- One of two uprights that carry a press beam across a conveyor.
- Datum: the centre of its lower end; x along the conveyor, z up.
- Below, it stands on a plate with two holes for M6 screws at x = ±20. The screws reach 14.5 mm into the post.
- Above, at z = 344, lies the beam, 80 mm wide along x, with the same two holes. Its screws reach 13 mm in.
- Load: two air cylinders push down on the work with 290 N each, so each post is pulled upward with 290 N. The pull acts 75 mm to one side along x and adds 22 N m of bending.
- Workers slide the bridge by hand to suit the box.
- Clean, dry, some paper dust.
- Yearly need: 120.

Pull and bending both act in the plane along the conveyor, so the section should be deep that way. An 80 x 40 mm aluminium slot profile with its 80 mm side along x does this, and it comes as bar: saw it to 344 mm, tap both ends, anodise, glue in four threaded bushes. A welded steel post would need end plates and machining to get square ends.

The profile has cores 20 mm each side of its middle, exactly where the neighbours' holes lie. Bar with slot 8 usually has a 6.8 mm bore down each, meant for M8, and an M6 screw is only 6 mm across, so an M6 thread can't be cut there.

So the four holes are drilled to 8.5 mm and tapped M10, 18 mm deep, and take threaded bushes, M10 outside, M6 inside and 15 mm long. That leaves 3 mm of core beside the slots, and the neighbours keep their M6 screws. The bushes are glued in after anodising, flush with the ends or just below, so that plate and beam bear on the post itself. Behind them the bore runs on, so neither the 14.5 mm nor the 13 mm of screw bottoms out.

The screws are the weak point. The worse one carries 290/2 + 21,750/40 = 690 N, or 34 MPa in an M6, which is low. The open slots along the sides are free fixing places for hoses.

CAD program (build123d, mm):

```python
"""Bridge post."""

import math
from functools import cache
from build123d import *

UP = (0, 0, 1)
DOWN = (0, 0, -1)
RIGHT = (1, 0, 0)
BACK = (0, 1, 0)
CUT = Mode.SUBTRACT
PITCH = {3: 0.5, 4: 0.7, 5: 0.8, 6: 1, 8: 1.25, 10: 1.5, 12: 1.75, 16: 2}


def spot(point, way=UP):
    """A place whose Z points along way."""
    return Location(Plane(point, x_dir=BACK if abs(way[0]) > 0.99 else Vector(RIGHT) - Vector(way) * way[0], z_dir=way))


def grid(xs, ys, zs):
    """Every point of three lists, or single values, of coordinates."""
    xs, ys, zs = ([v] if isinstance(v, (int, float)) else v for v in (xs, ys, zs))
    return [(x, y, z) for x in xs for y in ys for z in zs]


def both(size, middle=0):
    return [middle - size, middle + size]


def tapped(d, points, depth, way=UP, pitch=None):
    """Blind threads, with the tap drill's hole running on three pitches to its point."""
    pitch = pitch or PITCH[d]
    core, bottom = (d - pitch) / 2, depth + 3 * pitch
    with BuildPart() as hole:
        turned([(0, 0), (d / 2, 0), (d / 2, -depth), (core, -depth), (core, -bottom), (0, -bottom - core * math.tan(math.radians(31)))])
    with Locations(*[spot(p, way) for p in points]):
        add(hole.part, mode=CUT)


def shape(points, plane=Plane.XY):
    """A polygon; a third value rounds that corner."""
    with BuildSketch() as outline:
        with BuildLine():
            Polyline(*[p[:2] for p in points], close=True)
        make_face()
        for r in {p[2] for p in points if len(p) > 2}:
            corners = [p[:2] for p in points if p[2:] == (r,)]
            fillet([v for v in outline.vertices() if any(math.dist((v.X, v.Y), c) < 1e-6 for c in corners)], r)
    return plane * outline.sketch


def turned(profile, mode=Mode.ADD):
    """A profile of (radius, z), revolved about Z."""
    revolve(shape(profile, Plane.XZ), Axis.Z, mode=mode)


PRESS_ROD_Z = 892
BRIDGE_TOP = 1310
PROFILE = (80, 40)
SLIDER, SLIDER_PLATE = (140, 40, 44), 12
POST_FOOT = PRESS_ROD_Z + SLIDER[2] / 2 + SLIDER_PLATE
BRIDGE_POST = BRIDGE_TOP - PROFILE[1] - POST_FOOT
PROFILE_SCREWS = both(20)
CORE_BORE = 6.8  # down each core of the stock bar, meant for M8


def slot_profile(length):
    """Aluminium slot profile 80 x 40, slot 8, along Z."""
    with BuildSketch() as section:
        Rectangle(*PROFILE)
        Rectangle(16, 28, mode=CUT)
        with Locations(*[Pos(x, 0) for x in PROFILE_SCREWS]):
            Circle(CORE_BORE / 2, mode=CUT)
        with Locations(*[Pos(x, side * PROFILE[1] / 2) * Rot(0, 0, 90 - 90 * side) for x in PROFILE_SCREWS for side in (-1, 1)],
                       *[Pos(side * PROFILE[0] / 2, 0) * Rot(0, 0, -90 * side) for side in (-1, 1)]):
            Polygon((-4, 0), (-4, -4), (-9, -4), (-9, -7), (-4, -12), (4, -12), (9, -7), (9, -4), (4, -4), (4, 0), align=None, mode=CUT)
    extrude(section.sketch, length)


@cache
def make_bridge_post():
    with BuildPart() as post:
        slot_profile(BRIDGE_POST)
        tapped(10, grid(PROFILE_SCREWS, 0, 0), 18, DOWN)  # each thread takes a glued bush M10/M6, 15 long
        tapped(10, grid(PROFILE_SCREWS, 0, BRIDGE_POST), 18)
    return post.part


result = make_bridge_post()
```
